Three stacks of disc springs keep the turning wrist of an artificial hand under friction, and this part holds them at their working length. Heights are from the forearm's face. It is fixed to the hand's rotor, whose underside is at 9.9 mm, with M4 threads at 13.5 mm radius (71°, 141°, 261°, 352°). The springs are 8 mm wide and must be 2.8 mm long, at 13.2 mm radius (31.5°, 217°, 310°). They push with 570 N in all on a plate whose underside is at 7.6 mm, with 6.8 mm holes over the threads. If the hand is tilted, the plate may sink by 0.1 mm and must then be borne near its rim, with about 700 N. Room ends at 2.5 mm below and 37 mm across. A 16 mm boss stands on the axis, and two M6 bodies come down at 14.9 mm radius (103°, 179°). 200 are needed yearly.

Nothing here should need adjusting, so every height is cut into one piece. Four bosses, 6.4 mm across, pass through the plate's holes and stand solid on the rotor. The main face lies at 7.5 mm, 0.1 mm under the plate, and three seats 8.2 mm wide go down to 4.8 mm, which makes the springs 2.8 mm long. All three levels are milled in one set-up, since a few hundredths matter to the gap.

I mill it from 7075-T6: the shape has too many levels for sheet, and 200 a year don't pay for a casting that would be machined all over anyway. The disc is 36.4 mm across, to bear the plate far out. Its underside at 2.9 mm leaves 0.4 mm to the forearm's base. The screw heads sink into 7.8 mm seats, 2.3 mm deep. A 16.5 mm bore clears the boss, and two notches clear the M6 bodies.

The part in CadQuery (millimetres):

```python
"""Wrist retainer."""

import math
import cadquery as cq

RING_WEB_Z = 10.3
ROTOR_Z = 9.9
BUSH_FLANGE = 0.7
PRESSER_T = 2
WRIST_SPRING = (4.2, 8, 0.4, 6, 2.8)
RETAINER_D, RETAINER_BORE, RETAINER_Z, RETAINER_GAP, RETAINER_BOSS_D, RETAINER_SEAT = 36.4, 16.5, 2.9, 0.1, 6.4, (7.8, 5.2)  # its gap to the plate; its screws' seats
RETAINER_BEARINGS, STACK_R, STACK_BEARINGS = (71, 261, 352), 13.2, (31.5, 217, 310)  # its screws stand between the rotor's other holes, its stacks between the screws and the M6 bodies
FOOT_HOLE = 4.3
SWING_AT = (-10.5, 8.5)
DETENT_R = 9.3
DETENT_BEARINGS = (40, 242)
BALL_PLUNGER_D = 6  # thread, M


def polar(radius, angle, centre=(0, 0)):
    return centre[0] + radius * math.cos(math.radians(angle)), centre[1] + radius * math.sin(math.radians(angle))


def discs_along_z(points, d, start, end):
    return cq.Workplane("XY", origin=(0, 0, start)).pushPoints(points).circle(d / 2).extrude(end - start)


PRESSER_TOP = RING_WEB_Z - BUSH_FLANGE
DETENTS = [polar(DETENT_R, bearing, SWING_AT) for bearing in DETENT_BEARINGS]
RETAINER_SCREWS = [SWING_AT, *(polar(math.hypot(*SWING_AT), bearing) for bearing in RETAINER_BEARINGS)]  # the first goes into the thumb's swing post
PRESSER_Z, STACKS = PRESSER_TOP - PRESSER_T, [polar(STACK_R, bearing) for bearing in STACK_BEARINGS]
RETAINER_TOP, STACK_FLOOR, STACK_SEAT_D = PRESSER_Z - RETAINER_GAP, PRESSER_Z - WRIST_SPRING[-1], WRIST_SPRING[1] + 0.2

retainer = (
    cq.Workplane("XY", origin=(0, 0, RETAINER_Z))
    .circle(RETAINER_D / 2)
    .circle(RETAINER_BORE / 2)
    .extrude(RETAINER_TOP - RETAINER_Z)
)

# With a notch for each plunger.
notch_w = BALL_PLUNGER_D + 0.4
for x, y in DETENTS:
    notch = (
        cq.Workplane("XY", origin=(0, 0, RETAINER_Z))
        .center(1.5 * x, 1.5 * y)
        .slot2D(math.hypot(x, y) + notch_w, notch_w, math.degrees(math.atan2(y, x)))
        .extrude(RETAINER_TOP - RETAINER_Z)
    )
    retainer = retainer.cut(notch)

retainer = retainer.union(discs_along_z(RETAINER_SCREWS, RETAINER_BOSS_D, RETAINER_TOP, ROTOR_Z))
retainer = retainer.cut(discs_along_z(STACKS, STACK_SEAT_D, STACK_FLOOR, RETAINER_TOP))
for d, top in ((FOOT_HOLE, ROTOR_Z), RETAINER_SEAT):
    retainer = retainer.cut(discs_along_z(RETAINER_SCREWS, d, RETAINER_Z, top))

result = retainer
```
